The cabin on a motion platform has a welded frame. At the back, one cross member closes the frame's foot and holds it down on the steel deck plate.

Datum: middle of the cabin's width, on the plate's top; y across the cabin.
- Side sills: 60 wide and 100 high, standing on the same level; their inner faces are at y = ±500. They end 3 mm forward of the rear wall's plane, and a plug with a 3 mm head closes each end.
- Deck plate: 15 thick, with M10 threads at y = ±70, 30 mm forward of the rear wall's plane.
- The wall sheet lies flat against the rear face.
- The cabin's welded frame is lowered on in one piece, before displays, walls and roof, and the screws must be reachable from above.
- Upward pull: 1.5 kN over both screws when the platform jerks and tilts.
- Dry hall; 12 a year.

A tube spans the gap lightly and welds square to its neighbours. I saw S235 tube of 100 x 60 x 3 mm to 1,000 mm, flush with the side sills above and below. Its rear wall stands 3 mm past their ends, so I weld it at the front, top and bottom and leave the rear corners free for the plugs. The bottom welds are ground flush, since the frame stands on that face.

Long screws through the whole height would squeeze the thin walls together. Instead, each M10 screw clamps only the lower wall. That wall has two 11 mm holes at ±70 mm, and the upper wall has a 20 mm opening above each, through which the 16 mm screw head and its key pass. A 16 mm screw reaches 13 mm into the deck plate.

The pull bends the sill between its welded ends: 750 N x 430 mm = 322 Nm. At the drilled section that is about 17 MPa. The lower wall works harder under each screw head: over the 54 mm between the side walls, 750 N x 54 mm / 4 = 10.1 Nm. A strip as wide as that span, less the 11 mm hole, has 43 x 3² / 6 = 64.5 mm³, which gives about 157 MPa against the 235 MPa of S235. So 3 mm of wall is enough. The holes are drilled after welding, since the frame may draw a little, and the frame is then powder coated as one.

CAD program (build123d, mm):

```python
"""Rear sill. The origin is the tube's middle, 50 above the deck plate's top; x points to the rear, y across the cabin and z up.

The constants are places in the whole machine; only the holes that fall on this tube are cut."""

from build123d import *

CLEAR = {3: 3.4, 4: 4.5, 5: 5.5, 6: 6.6, 8: 9, 10: 11, 12: 13.5, 16: 18}
RIVET_NUT_D = 7
RIVET_NUT_HEAD = 9
TAPPER_PILOT = 3.8
FRAME_TOP = 1125
CORNER_T = 15
TIP_BOLTS = [(950, -70), (950, 70)]
DECK_Z = FRAME_TOP + CORNER_T
NOSE_T = 2
NOSE_TOP = 1285
NOSE_STAY_YS = (-460, 460)
CAB_X0, CAB_X1, CAB_HALF, CAB_TOP = -690, 980, 560, 2600
CAB_X, CAB_L = (CAB_X0 + CAB_X1) / 2, CAB_X1 - CAB_X0
POST, SILL_H, POST_WALL, PLUG_T, PANEL_T = 60, 100, 3, 3, 1.5
POST_Y, POST_Z, POST_L = CAB_HALF - POST / 2, DECK_Z + SILL_H, CAB_TOP - POST - DECK_Z - SILL_H
CROSS_L, WALL_Z = 2 * (CAB_HALF - POST), POST_Z + POST_L / 2
SILL_BOLTS, SILL_SCREWS, SOCKET_WAY = (-410, -340), (250, 470, 690, 900), 20  # x of bolts and screws; diameter of the openings above the bolts
ROOF_SCREWS, POST_SCREWS, CROSS_SCREWS = (-780, -260, 260, 780), (-600, -200, 200, 600), (-250, 0, 250)  # from each rail's middle
MID_Z, MID_H, MID_T, CENTRE_W, CENTRE_T, CENTRE_TOP, BAR_WALL = 1995, 30, 20, 40, 25, 2555, 2
CENTRE_SCREW_ZS = (1230, 1880)
CLIP_ZS = (1450, 1720, 1990)
LEAD_CLIP_ZS = (1450, 1900, 2350)
JAMB_CLIP_ZS = (1450, 1640)
BOND_ZS = (1560, 1900)
EDGE_SCREW_XS = (-720, -440, -110, 110, 440, 720)
EDGE_SCREW_DROP = 46
END_VESA = (400, 200)
END_RAIL_Z = 2000
STAY_SCREWS = (25, 55, 115)
STAY_YS = (-280, 0, 280)
LEDGE_Z = END_RAIL_Z + 40
HEAD_Z, HEAD_SCREWS = CAB_TOP - POST / 2, (-470, -END_VESA[0] / 2, END_VESA[0] / 2, 470)
EAR = 20
DOOR_GAP = 4
HINGE_ZS = (-450, 0, 450)
LOCK_Z = 1900
PULL_SPAN = 120
DOOR_X1 = CAB_X1 - POST - DOOR_GAP
HINGE_X = DOOR_X1 + DOOR_GAP / 2
HINGE_HOLES = [(22, -18), (22, 18)]
LINER_T = 1
DOUBLER_H = 20
DOOR_T, ARMATURE_T, LOCK_W = PANEL_T + DOUBLER_H + LINER_T, 10, 30
JUNCTION_Z, JUNCTION_SIZE = 1320, (50, 50, 35)  # the stop circuit's terminal box on the jamb


def tube_section(plane, w, h, wall, r):
    with BuildSketch(plane) as section:
        RectangleRounded(w, h, r)
        RectangleRounded(w - 2 * wall, h - 2 * wall, r - wall, mode=Mode.SUBTRACT)
    return section.sketch


def ears(size, at=(0, 0)):
    return [(at[0] + side * (size[0] + EAR) / 2, at[1]) for side in (-1, 1)]


def facing(point, normal):
    """A place whose z looks along normal; its y is upright where it can be."""
    across = Vector(0, 0, 1).cross(Vector(normal))
    return Plane(point, across if across.length else (1, 0, 0), normal).location


NOSE_Z = NOSE_TOP - NOSE_T
EAST, WEST, NORTH, SOUTH, SKY, GROUND = (1, 0, 0), (-1, 0, 0), (0, 1, 0), (0, -1, 0), (0, 0, 1), (0, 0, -1)
FRONT_X, REAR_X, SILL_Z, LOCK_Y = CAB_X0 + POST / 2, CAB_X1 - POST / 2, DECK_Z + SILL_H / 2, CAB_HALF - DOOR_T - ARMATURE_T - LOCK_W / 2
FOOT_BOLTS = [(x, y) for x in SILL_BOLTS for y in (-POST_Y, POST_Y)] + TIP_BOLTS
UNDER_SCREWS = [facing((x, y, DECK_Z), GROUND) for x in SILL_SCREWS for y in (-POST_Y, POST_Y)]
TOP_SCREWS = [facing((CAB_X + x, y, CAB_TOP), SKY) for x in ROOF_SCREWS for y in (-POST_Y, POST_Y)]
REAR_SCREWS = [facing((CAB_X1, y, WALL_Z + z), EAST) for z in POST_SCREWS for y in (-POST_Y, POST_Y)]
SIDE_SCREWS = [facing((x, CAB_HALF, WALL_Z + z), NORTH) for z in POST_SCREWS for x in (FRONT_X, CAB_X)]
KICK_SCREWS = [facing((CAB_X0, y, SILL_Z), WEST) for y in CROSS_SCREWS]
BROW_SCREWS = [facing((CAB_X0, y, HEAD_Z), WEST) for y in HEAD_SCREWS]
LEDGE_STAY_SCREWS = [facing((CAB_X0, y, LEDGE_Z - z), WEST) for y in STAY_YS for z in STAY_SCREWS[:2]]
NOSE_STAY_SCREWS = [facing((CAB_X0, y, NOSE_Z - z), WEST) for y in NOSE_STAY_YS for z in STAY_SCREWS[1:]]
POST_HINGE_SCREWS, DOOR_HINGE_SCREWS = ([facing((HINGE_X + side * x, CAB_HALF, WALL_Z + z + dz), NORTH) for z in HINGE_ZS for x, dz in HINGE_HOLES] for side in (1, -1))
LOCK_SCREWS = [facing((CAB_X + POST / 2, LOCK_Y, LOCK_Z + z), EAST) for z in (-PULL_SPAN / 2, PULL_SPAN / 2)]
CLIP_SCREWS = [facing((FRONT_X, -CAB_HALF, z), SOUTH) for z in CLIP_ZS]
LEAD_CLIP_SCREWS = [facing((CAB_X0 + POST, POST_Y, z), EAST) for z in LEAD_CLIP_ZS] + [facing((CAB_X, CAB_HALF - POST, z), SOUTH) for z in JAMB_CLIP_ZS]
BOND_SCREWS = [facing((CAB_X0, -POST_Y, z), WEST) for z in BOND_ZS]
JUNCTION_PLACE = facing((CAB_X, CAB_HALF - POST, JUNCTION_Z), SOUTH) * Rot(0, 0, 90)
JUNCTION_SCREWS = [JUNCTION_PLACE * Pos(*p) for p in ears(JUNCTION_SIZE)]
CENTRE_SCREWS = [facing((CAB_X, -CAB_HALF - CENTRE_T, z), SOUTH) for z in CENTRE_SCREW_ZS]
EDGES = [Pos(CAB_X, POST - CAB_HALF, POST_Z), Pos(CAB_X, POST - CAB_HALF, POST_Z + POST_L) * Rot(0, 180, 0)]  # the inner edges of sill and top rail: y inward, z toward the displays
EDGE_HOLES = [facing((x, 0, -EDGE_SCREW_DROP), NORTH) for x in EDGE_SCREW_XS]
EDGE_SCREWS = [edge * hole for edge in EDGES for hole in EDGE_HOLES]
RIVET_NUTS = UNDER_SCREWS + TOP_SCREWS + REAR_SCREWS + SIDE_SCREWS + KICK_SCREWS + BROW_SCREWS + LEDGE_STAY_SCREWS + NOSE_STAY_SCREWS
RIVET_NUTS += POST_HINGE_SCREWS + LOCK_SCREWS + CLIP_SCREWS + LEAD_CLIP_SCREWS + BOND_SCREWS + JUNCTION_SCREWS + EDGE_SCREWS
FRAME_HOLES = [(place, RIVET_NUT_D) for place in RIVET_NUTS] + [(place, TAPPER_PILOT) for place in CENTRE_SCREWS]
FRAME_HOLES += [(facing((*p, DECK_Z), GROUND), CLEAR[10]) for p in FOOT_BOLTS] + [(facing((*p, POST_Z), SKY), SOCKET_WAY) for p in FOOT_BOLTS]
BARS = {  # middle, size in x, y and z, wall
    "Sill": ((CAB_X, -POST_Y, SILL_Z), (CAB_L - 2 * PLUG_T, POST, SILL_H), POST_WALL),
    "Far sill": ((CAB_X, POST_Y, SILL_Z), (CAB_L - 2 * PLUG_T, POST, SILL_H), POST_WALL),
    "Front sill": ((FRONT_X, 0, SILL_Z), (POST, CROSS_L, SILL_H), POST_WALL),
    "Rear sill": ((REAR_X, 0, SILL_Z), (POST, CROSS_L, SILL_H), POST_WALL),
    "Top rail": ((CAB_X, -POST_Y, HEAD_Z), (CAB_L - 2 * PLUG_T, POST, POST), POST_WALL),
    "Far top rail": ((CAB_X, POST_Y, HEAD_Z), (CAB_L - 2 * PLUG_T, POST, POST), POST_WALL),
    "Front head rail": ((FRONT_X, 0, HEAD_Z), (POST, CROSS_L, POST), POST_WALL),
    "Rear head rail": ((REAR_X, 0, HEAD_Z), (POST, CROSS_L, POST), POST_WALL),
    "End rail": ((FRONT_X, 0, END_RAIL_Z), (POST, CROSS_L, POST), POST_WALL),
    "Near front post": ((FRONT_X, -POST_Y, WALL_Z), (POST, POST, POST_L), POST_WALL),
    "Far front post": ((FRONT_X, POST_Y, WALL_Z), (POST, POST, POST_L), POST_WALL),
    "Near rear post": ((REAR_X, -POST_Y, WALL_Z), (POST, POST, POST_L), POST_WALL),
    "Hinge post": ((REAR_X, POST_Y, WALL_Z), (POST, POST, POST_L), POST_WALL),
    "Jamb": ((CAB_X, POST_Y, WALL_Z), (POST, POST, POST_L), POST_WALL),
    "Mid rail": ((CAB_X, MID_T / 2 - CAB_HALF, MID_Z), (CAB_L - 2 * POST, MID_T, MID_H), BAR_WALL),
    "Centre post": ((CAB_X, -CAB_HALF - CENTRE_T / 2, (DECK_Z + CENTRE_TOP) / 2), (CENTRE_W, CENTRE_T, CENTRE_TOP - DECK_Z), BAR_WALL),
}


def on_bar(place, middle, size):
    return all(abs(v) < s / 2 + 0.1 for v, s in zip(place.position - Vector(middle), size))


def bar_holes(name):
    middle, size, _ = BARS[name]
    return [(Pos(-Vector(middle)) * place, d) for place, d in FRAME_HOLES if on_bar(place, middle, size)]


name = "Rear sill"

_, size, wall = BARS[name]
k = size.index(max(size))
with BuildPart() as tube:
    extrude(tube_section((Plane.YZ, Plane.ZX, Plane.XY)[k], size[k - 2], size[k - 1], wall, 2 * wall), size[k] / 2, both=True)
    for place, d in bar_holes(name):
        with Locations(place):
            if d == RIVET_NUT_D:
                CounterSinkHole(d / 2, RIVET_NUT_HEAD / 2, wall, 90)
            else:
                Hole(d / 2, wall)

result = tube.part
```
